- Ties the two side plates of a press's hand lever together and serves as its end stop.
- Side plates: inner faces 51 mm either side of the middle, each with one 8.4 mm hole for an M8 screw.
- Stop: a lug on each of two 8 mm links strikes it, from 33 to 41 mm either side of the middle. The lugs will be cut to suit its surface, which must be the same all round.
- Load: up to 1.2 kN, shared by the lugs, when the operator leans on the lever at its stop.
- Indoors, in view, struck at every pressing.
- 1,500 a year.

The stop surface must not depend on how the piece is turned when it is fitted, so a round bar is the simplest answer. It is 12 mm free-cutting steel, 102 mm long, zinc plated.

The ends are square and tapped M8, 18 mm deep. The screws draw the side plates against them, so the bar's length sets the plates' spacing.

Each lug brings 600 N about 14 mm from the plate, or 8.4 Nm. The tapped hole reaches under the lug, so I count the bar as hollow there, 12 mm outside and 8 mm inside: about 62 MPa. A thinner bar would leave little wall round the M8 thread, which already has only 2 mm.

The model, in OpenSCAD:

```openscad
// Brace.

$fn = 96;

HANDLE_Y = 51;  // inner faces of the paired plates
ROD_D = 12;
// M8 in each end: depth of thread, depth of hole
END_THREAD = 18;
END_DRILL = 21;

eps = 0.01;

// Bore in the top end of a rod, opened out to the thread's diameter
module end_hole(length) {
    translate([0, 0, length / 2 - END_DRILL])
        cylinder(d = 6.8, h = END_DRILL + eps);
    translate([0, 0, length / 2 - END_THREAD])
        cylinder(d = 8, h = END_THREAD + eps);
}

// Centred on z = 0.
module rod(d, length, chamfer = 0.5) {
    difference() {
        hull() {
            cylinder(d = d, h = length - 2 * chamfer, center = true);
            cylinder(d = d - 2 * chamfer, h = length, center = true);
        }
        for (end = [0, 1])
            mirror([0, 0, end])
                end_hole(length);
    }
}

rod(d = ROD_D, length = 2 * HANDLE_Y);
```
